On the port bow we carry a small electric grabber and the bottle with its driver. One piece should hold both on the plastic crossbar.

Origin: the inboard one of two 6.6 holes in the crossbar, at its top face; x outboard, y aft, z up. The second hole is at x = 26. The bar is 15 thick and ends at y = -20, with that edge rounded to 3. A side frame stands at x = 53.

The grabber's clamp bolts to a flat face at y = -22, with two M6 screws at x = -19, z = 14 and 42. Allow a pull of 100 N at the jaw tips, 340 mm above the bar. The driver bottle is 38 across, 175 long and 380 g, lies fore and aft, and must slide out aft for service.

Please leave a thread on the inboard side and one on top for a customer's second tool. Sea water, 40 a year.

The pull on the jaws decides how it is held down. 100 N at 340 mm is 34 N m, and when it tips forward the block pivots where the bar's rounding begins, 17 mm ahead of the screws. They share 2 kN. In plastic that wants long threads, so the two M6 holes from below are tapped 27 deep.

The block is 72 x 78 x 56 high, a plain shape that is milled quickly. Acetal holds threads better than polypropylene and doesn't corrode.

The bottle slides 40 mm into a 38.1 bore from aft, with its axis 25 above the bar. That leaves 6 mm below it and 12 above. An M4 set screw from the top holds it. The bore ends 16 mm behind the hold-down screws' centres, so they don't meet.

The clamp's two M6 threads are 17 deep in the front face. An M5 thread in the inboard side and an M4 on top wait for a second tool.

The part in FreeCAD (millimetres):

```python
"""Grabber block, in the vehicle's coordinates: the brief's origin lies at (232, -448, 215), and the axes point the same way."""

import FreeCAD as App
import Part
from FreeCAD import Vector

FLOOR_TOP = 215
BLOCK_Y = (-470, -392)
BLOCK_H = 56
BLOCK_SCREWS = ((232, -448), (258, -448))
BLOCK_BOLTS = ((213, 229), (213, 257))
BOTTLE_AT = (232, 240)
BOTTLE_D = 38
BLOCK_SIDE_SCREW = (202, -445, 243)
BLOCK_TOP_SCREW = (209, -425, FLOOR_TOP + BLOCK_H)
PITCHES = {4: 0.7, 5: 0.8, 6: 1}
X, Y, Z = Vector(1, 0, 0), Vector(0, 1, 0), Vector(0, 0, 1)


def rod(at, way, d, length):
    return Part.makeCylinder(d / 2, length, Vector(*at), way)


def drilled(at, way, d, depth):
    """A blind hole that ends in the drill's point."""
    point = Part.makeCone(d / 2, 0, 0.3 * d, Vector(*at) + way * depth, way)
    return rod(at, way, d, depth).fuse(point)


def tapped(at, way, d, depth):
    """A blind thread, drilled three pitches deeper."""
    drill = drilled(at, way, round(d - PITCHES[d] + 0.01, 1), depth + 3 * PITCHES[d])
    return rod(at, way, d, depth).fuse(drill)


block = Part.makeBox(274 - 202, BLOCK_Y[1] - BLOCK_Y[0], BLOCK_H, Vector(202, BLOCK_Y[0], FLOOR_TOP))

holes = [
    rod((BOTTLE_AT[0], BLOCK_Y[1], BOTTLE_AT[1]), -Y, BOTTLE_D + 0.1, 40),
    rod((BOTTLE_AT[0], BLOCK_Y[1] - 20, BOTTLE_AT[1]), Z, 4, BLOCK_H),  # M4
]
for x, y in BLOCK_SCREWS:
    holes.append(tapped((x, y, FLOOR_TOP), Z, 6, 27))
for x, z in BLOCK_BOLTS:
    holes.append(tapped((x, BLOCK_Y[0], z), Y, 6, 17))
holes.append(tapped(BLOCK_SIDE_SCREW, X, 5, 11))
holes.append(tapped(BLOCK_TOP_SCREW, -Z, 4, 7))

for hole in holes:
    block = block.cut(hole)

result = block.removeSplitter()
Part.show(result)
```
